The closed end of an indoor busway housing needs a removable closure that can be earthed and stays whole for 90 minutes at 750 °C; 2,000 are needed a year. Measured from the ends of the housing's two side channels, which stop the closure, the powder-coated top and bottom covers begin at 1.5 mm, are 145 mm wide and stand 104 mm apart over their outer faces. Under each cover two M6 weld nuts lie at 46.5 mm, 25 mm either side of the middle and up to 1.5 mm out of place sideways, and the closure must come off with hand tools in 75 mm of free space beyond it.

At 750 °C aluminium would melt, at about 660 °C, so the cap is galvanised steel. For 2,000 a year, laser and press brake need no dedicated dies.

One blank gives the end plate, two side rims 19 mm deep, and two arms with 19 mm lips that lap over the covers. The four mitres are welded and dressed before powder coating.

- **Arms:** they reach 66 mm from the outer face and lap the covers by 63 mm. Sliding the cap clear of the channels takes 64.5 mm of the 75.
- **Play:** 0.45 mm above and below takes two coats of powder, 0.12 mm together, and the scatter of the bends.
- **Screw holes:** slots 9 mm across and 6.6 mm along the run let an M6 screw find a nut that stands (9 - 6) / 2 = 1.5 mm to either side.
- **Earthing:** powder insulates the cap, so each screw needs a serrated washer under its head, which bites through the coat and bonds the cap through screw and weld nut to the earthed housing.

The model, in OpenSCAD:

```openscad
// End cap. One blank: an end plate with two side rims, and two lipped arms that lap over the covers; the mitres are welded and dressed.
// x = 0 is the end plate's outer face; the ends of the side channels, from which the brief measures, stand at x = SHEET. z = 0 is midway between the covers.

$fn = 96;

SHEET = 1.52;  // 16 gauge
BEND_R = 1.5;
M6_CLEAR = 6.6;
HEIGHT = 104;
SCREW_Y = 25;
SCREW_SLOT = [9, M6_CLEAR];  // across, under the head: the weld nuts stand up to 1.5 out of place sideways
CAP_SCREW_X = 48;
CAP_LENGTH = 66;
CAP_WIDTH = 152;
CAP_RIM = 19;
CAP_PLAY = 0.45;  // two coats of powder and the scatter of the bends
CAP_TOP = HEIGHT / 2 + CAP_PLAY + SHEET;

bend = BEND_R + SHEET;  // a relief stays open where three bends meet
eps = 0.1;

// Rectangle from x = 0 to depth, with its two corners at x = 0 rounded.
module rounded(width, depth, r) {
    hull() {
        for (side = [-1, 1])
            translate([r, side * (width / 2 - r)]) circle(r);
        translate([r, -width / 2]) square([depth - r, width]);
    }
}

// Section of a sheet bent to a U: the web stands on x = 0, the flanges reach to depth.
module folded(width, depth) {
    difference() {
        rounded(width, depth, bend);
        translate([SHEET, 0])
            rounded(width - 2 * SHEET, depth - SHEET + eps, BEND_R);
    }
}

module back() {
    rotate([90, 0, 0])
        linear_extrude(CAP_WIDTH - 2 * bend, center = true)
            folded(2 * CAP_TOP, CAP_LENGTH);
}

module arm() {
    translate([bend, 0, CAP_TOP])
        rotate([0, 90, 0])
            linear_extrude(CAP_LENGTH - bend)
                folded(CAP_WIDTH, CAP_RIM);
}

module rims() {
    linear_extrude(2 * (CAP_TOP - bend), center = true)
        folded(CAP_WIDTH, CAP_RIM);
}

module screw_slots() {
    travel = SCREW_SLOT[0] - SCREW_SLOT[1];
    linear_extrude(2 * (CAP_TOP + eps), center = true)
        for (y = [-SCREW_Y, SCREW_Y])
            hull()
                for (side = [-1, 1])
                    translate([CAP_SCREW_X, y + side * travel / 2])
                        circle(d = SCREW_SLOT[1]);
}

difference() {
    union() {
        back();
        arm();
        mirror([0, 0, 1]) arm();
        rims();
    }
    screw_slots();
}
```
